Air shower booths blow dust off people with jets that a fitter aims by finger. This part takes air from the plenum, forms the jet and swivels in a fixed seat. Datum: the swivel centre, 11.5 mm behind a 1.2 mm panel; heights are positive into the plenum.

Requirements:
- Jet of at least 35 m/s at 1.0 kPa; 100 to 150 m³/h over 1.0 to 1.2 kPa.
- Seat: PTFE-lined, for a ball of 40.3 to 40.4 mm. Its sealing strip reaches 8.7° below the equator and must stay covered at every aim.
- The seat's metal rim is 39.9 mm across inside, at +4.8 mm. The part tilts 20° every way, then stops against it.
- Room at any aim: a 90 mm circle, up to +68 mm; the outlet may reach −17.7 mm.
- A finger loads the outlet's edge with 50 N.
- Wiped with isopropanol; must not shed.
- 4,000 a year, with tooling paid off in the first.

A sharp inlet would give only 33 m/s at 1.0 kPa, so the air enters through a bell of 15 mm radius, 56.4 mm across at its edge. With a loss coefficient of about 0.05 the jet reaches 39.8 m/s. The throat closes at 6° to a 33 mm bore, which passes 123 m³/h. With a 0.6 mm wall its outside is 34.2 mm, and that meets the seat's rim at 20° of tilt.

The ball is 40.4 mm across and runs to 30.9° below the equator, so at full tilt it still reaches 10.9° and covers the seal. There the edge turns inward on a 1.5 mm radius, off the liner, to a 33 mm outlet.

Bell, throat and ball are one shell, spun from a 0.8 mm disc of soft 5052 aluminium. Turning it from bar would waste about 97% of the metal, and dies cost too much for 4,000. The ball is wider than the throat, so the mandrel must come apart.

The model, in CadQuery:

```python
"""Nozzle body."""

from math import acos, cos, degrees, radians, sin
import cadquery as cq

BODY_T = 0.6
BORE = 33
BALL_D = 40.4
OUTLET_D = 33
LIP_R = 1.5  # the outlet's edge turns in just enough to stay off the liner
LIP_ANGLE = 50
NECK_R = 3
THROAT_LENGTH = 16.2
THROAT_TAPER = 6
BELL_R = 15
BELL_ANGLE = 70
HOLLOW_R = BALL_D / 2 - BODY_T
BALL_BELOW = degrees(acos((OUTLET_D / 2 - LIP_R * cos(radians(LIP_ANGLE))) / (HOLLOW_R - LIP_R)))
BALL_ABOVE = degrees(acos((BORE / 2 + NECK_R) / (HOLLOW_R + NECK_R)))


def polar(centre, r, angle):
    """The point at a distance and angle from a centre."""
    return (centre[0] + r * cos(radians(angle)), centre[1] + r * sin(radians(angle)))


def body_contour(t=0):
    """The air side of the body, from the outlet to the bell's edge, moved out by t."""
    lip_centre = polar((0, 0), HOLLOW_R - LIP_R, -BALL_BELOW)
    neck_centre = polar((0, 0), HOLLOW_R + NECK_R, BALL_ABOVE)
    throat_top = polar(neck_centre, THROAT_LENGTH, 90 - THROAT_TAPER)
    bell_centre = polar(throat_top, BELL_R - NECK_R, -THROAT_TAPER)
    return [
        polar(lip_centre, LIP_R + t, -LIP_ANGLE),
        polar(lip_centre, LIP_R + t, -(LIP_ANGLE + BALL_BELOW) / 2),
        polar((0, 0), HOLLOW_R + t, -BALL_BELOW),
        (HOLLOW_R + t, 0),
        polar((0, 0), HOLLOW_R + t, BALL_ABOVE),
        polar(neck_centre, NECK_R - t, 180 + (BALL_ABOVE - THROAT_TAPER) / 2),
        polar(neck_centre, NECK_R - t, 180 - THROAT_TAPER),
        polar(bell_centre, BELL_R - t, 180 - THROAT_TAPER),
        polar(bell_centre, BELL_R - t, 180 - (THROAT_TAPER + BELL_ANGLE) / 2),
        polar(bell_centre, BELL_R - t, 180 - BELL_ANGLE),
    ]


contour = body_contour()
outside = body_contour(BODY_T)

result = (
    cq.Workplane("XZ")
    .moveTo(*contour[0])
    .threePointArc(contour[1], contour[2])
    .threePointArc(contour[3], contour[4])
    .threePointArc(contour[5], contour[6])
    .lineTo(*contour[7])
    .threePointArc(contour[8], contour[9])
    .lineTo(*outside[9])
    .threePointArc(outside[8], outside[7])
    .lineTo(*outside[6])
    .threePointArc(outside[5], outside[4])
    .threePointArc(outside[3], outside[2])
    .threePointArc(outside[1], outside[0])
    .close()
    .revolve(360, (0, 0, 0), (0, 1, 0))
)
```
